The gear drive of a positioner's table must come off from behind as one unit. This plate carries it on the head's deck.

Datum: the pinion's axis; Y points away from the table's centre.
- In front, the deck has four M16 threads at (±215, ±55) and two 12 mm dowels at (±215, 0). The plate lies flat on it.
- Behind, a bearing flange, 250 across, and the reducer are held by eight M12 countersunk screws on a 215 circle, the first at 22.5°. They go in from the deck's side.
- The flange's nose, 140 across, passes through.
- For setting the tooth mesh, the drive must shift 2 each way along Y. It is then dowelled.
- The teeth push with up to 25 kN.

Thirty a year, indoors.

The plate lies flat on the deck, so no screw head may stand proud there. That settles the thickness. An M12 countersink, 27 wide, is 6.75 deep, and 12 mm plate leaves over 5 of straight hole beneath it.

The M16 holes are slots, 17.5 wide and 21.5 long along Y, which gives the 2 mm each way. The nose has a 142 hole, because it moves with the plate and needs only clearance.

After the mesh is set, two 12 mm dowels hold it. If friction failed, the teeth's push, which lies off the dowels' line, would put up to 13.8 kN on one of them, or 122 MPa in shear. Their holes are reamed through plate and deck together, as the final position differs from machine to machine.

At 480 x 250 the plate leaves 10 outside the bolts' 30 mm washers. Its upper corners are cut back. It is laser-cut from S355, then countersunk and painted.

The model, in CadQuery:

```python
"""Drive plate."""

import math
import cadquery as cq

CLEAR = {4: 4.5, 5: 5.5, 6: 6.6, 8: 9, 10: 11, 12: 13.5, 16: 17.5}
SINK = {8: 18, 10: 22.5, 12: 27}
DOWEL_D = 12
CARRIER_NOSE_D = 140
DRIVE_T, DRIVE_HALF = 12, ((240, -125), (240, 80), (160, 125))  # on this plate the whole drive comes off from behind
DRIVE_BOLTS = [(x, y) for x in (-215, 215) for y in (-55, 55)]
MESH_SHIFT = 2  # each way in the plate's slots: the mesh is set at the high spot of the table's toothed ring
DRIVE_DOWELS = [(x, 0) for x, _ in DRIVE_BOLTS[::2]]  # reamed through plate and deck once the mesh is set
REDUCER_PCD = 215


def polar(radius, angle, centre=(0, 0)):
    return centre[0] + radius * math.cos(math.radians(angle)), centre[1] + radius * math.sin(math.radians(angle))


def circle_of(pcd, count, first=0):
    return [polar(pcd / 2, first + 360 * k / count) for k in range(count)]


REDUCER_SCREWS = circle_of(REDUCER_PCD, 8, 22.5)

plate = (
    cq.Workplane("XY")
    .polyline([*DRIVE_HALF, *[(-x, y) for x, y in reversed(DRIVE_HALF)]])
    .close()
    .extrude(DRIVE_T)
    .edges("|Z")
    .fillet(20)
    .faces(">Z")
    .workplane(origin=(0, 0, DRIVE_T))
    .pushPoints(DRIVE_BOLTS)
    .slot2D(2 * MESH_SHIFT + CLEAR[16], CLEAR[16], 90)
    .cutThruAll()
    .pushPoints([(0, 0)])
    .hole(CARRIER_NOSE_D + 2)
    .pushPoints(DRIVE_DOWELS)
    .hole(DOWEL_D)
    .pushPoints(REDUCER_SCREWS)
    .cskHole(CLEAR[12], SINK[12], 90)
)

result = plate
```
